Design the piece that anchors one end of a bait boat's carrying strap to its deck.

Take the middle of the flat deck seat as datum, with y toward the strap's free run and z up, in mm. The strap is polyester webbing, 25 wide and 1.5 thick, ending at y -12.5. It lies on a second layer of the same webbing, which fills a bed in the deck 1.5 deep, so that the strap's underside is at z 0. Both layers have 5.4 holes at y ±6.5 on the centreline. Under each hole is an M3 brass insert with its face at z -1.5.

Lifting the laden boat pulls the strap with 130 N, rising 16° from the seat at the stern and 4° at the bow, where the seat slopes. The hopper's rim is at y 14.5; stay short of it. Hands and bait bags brush over the piece, and it lives in rain and sun. Quantity: 20,000 a year.

Most of the 130 N runs along the deck, so the strap must be held by shape as well as by friction. I mould the foot in PA6-GF30, 36 x 28 x 3.8 mm, with sloped sides and rounded edges for passing hands.

- Two spigots, 5.2 mm across, pass through both layers. Each takes 65 N on about 12 mm² around its screw hole, or 5 MPa.
- The spigots land on the inserts. The screws can then be tightened hard without crushing the webbing further.
- The strap's channel is 1.2 mm high for 1.5 mm webbing, which squeezes the two layers by 0.3 mm.
- Four teeth, 0.4 mm high, bite across the strap.
- The channel is 25.6 mm wide and closed behind the strap's end, which hides the cut edge.
- The screw heads sit in a shallow band, 0.7 mm below the top, which leaves them about 1 mm proud.

CAD program (FreeCAD, mm):

```python
"""Handle foot. It clamps the strap, which leaves toward +y."""

from math import radians, tan
import FreeCAD as App
import Part
from FreeCAD import Vector

PORT, STARBOARD = 1, -1
SIDES = (PORT, STARBOARD)
DRAFT = 1
FOOT_W, FOOT_L, FOOT_H, FOOT_R, FOOT_SCREWS, FOOT_SEAT_Z = 36, 28, 3.8, 7.5, 13, 3.1
FOOT_SLOT, FOOT_SLOT_PITCH, FOOT_SLOTS, FOOT_BAND_W = (6.5, 1.6, 0.6), (20.5, 3.4), 6, 9
SPIGOT_D = 5.2
TOOTH_H = 0.4
TOOTH_Y = (-2.4, 0, 2.4, 11)
STRAP_T, STRAP_SQUEEZE, STRAP_W = 1.5, 0.3, 25  # polyester webbing
STRAP_TAIL = 12.5  # from a foot's middle to the strap's end; a doubler is box-stitched under each end
CHANNEL_W, CHANNEL_H, CHANNEL_END = STRAP_W + 0.6, STRAP_T, STRAP_TAIL + 0.2  # the doubler lies in the deck


def centred(width, length, r_low, r_high, z):
    """A rounded rectangle at height z, with corner radii r_low at -y and r_high at +y."""
    x, y = width / 2, length / 2
    corners = [
        (-x + r_low, -y + r_low, r_low, 180),
        (x - r_low, -y + r_low, r_low, 270),
        (x - r_high, y - r_high, r_high, 0),
        (-x + r_high, y - r_high, r_high, 90),
    ]
    arcs = [Part.makeCircle(r, Vector(cx, cy, z), Vector(0, 0, 1), a, a + 90) for cx, cy, r, a in corners]
    edges = []
    for arc, following in zip(arcs, arcs[1:] + arcs[:1]):
        edges += [arc, Part.makeLine(arc.Vertexes[-1].Point, following.Vertexes[0].Point)]
    return Part.Wire(edges)


def drafted(width, length, r_low, r_high, start, end, draft=DRAFT):
    """A rounded rectangle extruded from start to end along z; it narrows toward the end."""
    inset = abs(end - start) * tan(radians(draft))
    base = centred(width, length, r_low, r_high, start)
    tip = centred(width - 2 * inset, length - 2 * inset, r_low - inset, r_high - inset, end)
    return Part.makeLoft([base, tip], True, True)


def along_x(points, x0, x1):
    """A y, z polygon extruded from x0 to x1."""
    corners = [Vector(x0, y, z) for y, z in points]
    return Part.Face(Part.makePolygon(corners + corners[:1])).extrude(Vector(x1 - x0, 0, 0))


def block(x0, x1, y0, y1, z0, z1):
    return Part.makeBox(x1 - x0, y1 - y0, z1 - z0, Vector(x0, y0, z0))


def rod(at, d, start, end, draft=DRAFT):
    """A round of diameter d at start, which narrows toward its end by the draft (or widens, if negative)."""
    length = abs(end - start)
    return Part.makeCone(d / 2, d / 2 - length * tan(radians(draft)), length, Vector(*at, start), Vector(0, 0, end - start))


FOOT_HOLES = [(0, end * FOOT_SCREWS / 2) for end in SIDES]

roof, (slot_l, slot_w, slot_h) = STRAP_T - STRAP_SQUEEZE, FOOT_SLOT
foot = drafted(FOOT_W, FOOT_L, FOOT_R, 2.5, 0, FOOT_H, 10)
foot = foot.makeFillet(1.2, [e for e in foot.Edges if e.CenterOfMass.z > FOOT_H - 0.01])
foot = foot.cut(drafted(FOOT_BAND_W, FOOT_SCREWS + FOOT_BAND_W, 4, 4, FOOT_H, FOOT_SEAT_Z, 10))

slots = []
for i in range(2):
    for j in range(FOOT_SLOTS):
        x = (i - 0.5) * FOOT_SLOT_PITCH[0]
        y = (j - (FOOT_SLOTS - 1) / 2) * FOOT_SLOT_PITCH[1]
        slots.append(block(x - slot_l / 2, x + slot_l / 2, y - slot_w / 2, y + slot_w / 2, FOOT_H - slot_h, FOOT_H))
foot = foot.cut(slots)

# The strap's channel, with its teeth and spigots
foot = foot.cut(block(-CHANNEL_W / 2, CHANNEL_W / 2, -CHANNEL_END, FOOT_L, 0, roof))
teeth = [along_x([(y - 0.6, roof), (y - 0.2, roof - TOOTH_H), (y + 0.2, roof - TOOTH_H), (y + 0.6, roof)], -CHANNEL_W / 2, CHANNEL_W / 2) for y in TOOTH_Y]
spigots = [rod(at, SPIGOT_D, roof, -CHANNEL_H) for at in FOOT_HOLES]
foot = foot.fuse(teeth + spigots).removeSplitter()
foot = foot.cut([Part.makeCylinder(1.6, CHANNEL_H + FOOT_H, Vector(x, y, -CHANNEL_H)) for x, y in FOOT_HOLES])  # M3, close

result = foot
Part.show(result)
```
